Make the cross rail on which the deck and the upright back wall of a purge station meet, welded between side rails with inner faces 310.7 mm either side of centre. The deck rests on it 877.7 mm above the floor, with M4 screws at ±262 mm, 176 mm behind the station's centre; the wall stands against its rear face, 195 mm behind centre, from a height of 842 mm upward, with M4 studs at 0 and ±240 mm, 858.7 mm high. Two flat bars under the carrier stage end on its front face at ±110 mm, flush with the top, and press down with 32 N each; one rail goes into each of the 30 stations built yearly.

This rail holds a horizontal sheet and an upright one, so it needs two square, flat faces. Square S235 tube offers both, and steel bars weld directly to its front.

The wall's studs decide the size. They enter 19 mm below the top, and the countersunk head of an M4 rivet nut reaches another 4.3 mm down, to 854.4 mm. On a 25.4 mm tube the flat would already end at 855.3 mm, at the corner's radius. A 38.1 mm tube puts the studs on its centreline. Bending is slight: 32 x 201 = 6,400 N mm over 3,180 mm³ is 2 MPa.

The tube has a 2 mm wall, is sawn square to 621.4 mm and has a 3 mm vent underneath, because welding closes its ends. Two 6 mm holes on top and three at the rear are drilled afterwards, in their true places, and chamfered so that deck and wall lie flat over the nuts.

CAD program (CadQuery, mm):

```python
"""Wall rail. The origin is on the tube's axis at its left end, seen from the station's front; z runs to the right, x to the rear and y up."""

import cadquery as cq

SHEET = 1.21
TUBE, TUBE_WALL, TUBE_R = 38.1, 2, 3
WIDTH = 700
SIDE_X = WIDTH / 2
FRAME_X = SIDE_X - SHEET
INNER_X = FRAME_X - TUBE
VENT_X = -180
DECK_SCREWS = [(INNER_X + x, 0) for x in (-262, 262)]
WALL_SPACERS = [(0, INNER_X + x) for x in (-240, 0, 240)]
RIVET_NUT_WALL = 1
RIVET_NUT_HEAD = 1.3
WELD_VENT_D = 3
SCREW_D = 4

length = 2 * INNER_X
nut_d = SCREW_D + 2 * RIVET_NUT_WALL
nut_head_d = nut_d + 2 * RIVET_NUT_HEAD
drill_depth = 2 * TUBE_WALL

# Square tube along z
bore = (
    cq.Workplane("XY")
    .rect(TUBE - 2 * TUBE_WALL, TUBE - 2 * TUBE_WALL)
    .extrude(length)
    .edges("|Z")
    .fillet(TUBE_R - TUBE_WALL)
)
rail = (
    cq.Workplane("XY")
    .rect(TUBE, TUBE)
    .extrude(length)
    .edges("|Z")
    .fillet(TUBE_R)
    .cut(bore)
)

# Rivet nuts for the deck screws, in the top wall
rail = (
    rail.copyWorkplane(cq.Workplane("ZX", origin=(0, TUBE / 2, 0)))
    .pushPoints(DECK_SCREWS)
    .cskHole(nut_d, nut_head_d, 90, depth=drill_depth)
)

# Rivet nuts for the wall spacers, in the rear wall
rail = (
    rail.copyWorkplane(cq.Workplane("YZ", origin=(TUBE / 2, 0, 0)))
    .pushPoints(WALL_SPACERS)
    .cskHole(nut_d, nut_head_d, 90, depth=drill_depth)
)

# Weld vent, in the bottom wall
rail = (
    rail.copyWorkplane(cq.Workplane("XZ", origin=(0, -TUBE / 2, 0)))
    .pushPoints([(0, INNER_X + VENT_X)])
    .hole(WELD_VENT_D, depth=drill_depth)
)

result = rail
```
